A robot cell's cables leave through a window in its 6 mm rear pane, and this part closes the window round them after they have been laid with their plugs on. Take the middle of the cable clamp as datum, seen from outside: the window spans x -76 to 76 and z -14 to 111, and M5 screws pass the pane at x ±95, z -9 and 106. The split clamp, 80 wide and 32 high, sits on the outside with M5 screws at x ±33, z 0; it grips cables of 14, 6, 4 and 4 mm that lie between x -20 and 20. The frame stands proud of the pane from z -31 downward and from x 120 outward. Fifty are needed a year, for indoor use, and one should be able to see through it.

The plugs are too large for the clamp, so the plate has to go on over cables that are already in place. That calls for a notch open at the bottom, not a hole. It is 48 mm wide, which clears the outermost cables by 4 mm, and rises to z 10, 3 mm over the thickest cable.

The clamp covers the notch from z -16 to 16. The window's sill is at z -14, so seen from straight ahead nothing stays open below the clamp. But the clamp stands on the plate, 6 mm off the pane, and the notch alone would leave a slot of 48 x 6 mm that leads up behind the clamp into the cell. So before the plate goes on, a strip of self-adhesive foam, 48 long, 15 high and 8 thick, is stuck to the pane by its lower 10 mm, from z -24 to the sill at -14; its upper 5 mm stands free behind the clamp, and ends 2 mm under the thickest cable. The clamp squeezes it to 6 mm where it overlaps the pane, from z -16 to -14, and so shuts the slot. I have one strip bought with each plate; the model below is of the plate alone.

The plate is 214 x 145 mm and overlaps the window by 31 mm at the sides and 10 mm above and below. It ends 7 mm above the frame's lower rail. I rout it from 6 mm clear polycarbonate, with 4 mm corner radii and six 5.5 mm holes. The heads of the clamp's screws stand inside the window, so the plate still lies flat on the pane.

The part in CadQuery (millimetres):

```python
"""Cable plate, drawn where it stands on the pane: the middle of the cable clamp is at x 185, z 126, and the outside faces -Y."""

import cadquery as cq

CLEAR = {3: 3.4, 4: 4.5, 5: 5.5, 6: 6.6, 8: 9}


def grid(us, vs):
    return [(u, v) for u in us for v in vs]


PROFILE = 38.1
RAIL_LENGTH = 609.6
HALF = PROFILE / 2
POST_AT = RAIL_LENGTH / 2 + HALF
PANE = 6
PANE_FRONT = -POST_AT - PANE / 2
WINDOW_X = 185
WINDOW_SILL = 112
WINDOW_TOP = 237
ENTRY_Z = 126
WINDOW_HOLES = grid((WINDOW_X - 95, WINDOW_X + 95), (WINDOW_SILL + 5, WINDOW_TOP - 5))
# The notch is open below, to pass the laid cables; a foam strip on the pane shuts it behind the clamp
CABLE_PLATE_OUTLINE = [
    (WINDOW_X + 24, ENTRY_Z + 10),
    (WINDOW_X + 24, WINDOW_SILL - 10),
    (WINDOW_X + 107, WINDOW_SILL - 10),
    (WINDOW_X + 107, WINDOW_TOP + 10),
    (WINDOW_X - 107, WINDOW_TOP + 10),
    (WINDOW_X - 107, WINDOW_SILL - 10),
    (WINDOW_X - 24, WINDOW_SILL - 10),
    (WINDOW_X - 24, ENTRY_Z + 10),
]
ENTRY_HOLES = grid((WINDOW_X - 33, WINDOW_X + 33), (ENTRY_Z,))

result = (
    cq.Workplane("XZ", origin=(0, PANE_FRONT, 0))
    .polyline(CABLE_PLATE_OUTLINE)
    .close()
    .extrude(PANE)
    .edges("|Y")
    .fillet(4)
    .pushPoints(WINDOW_HOLES + ENTRY_HOLES)
    .circle(CLEAR[5] / 2)
    .cutThruAll()
)
```
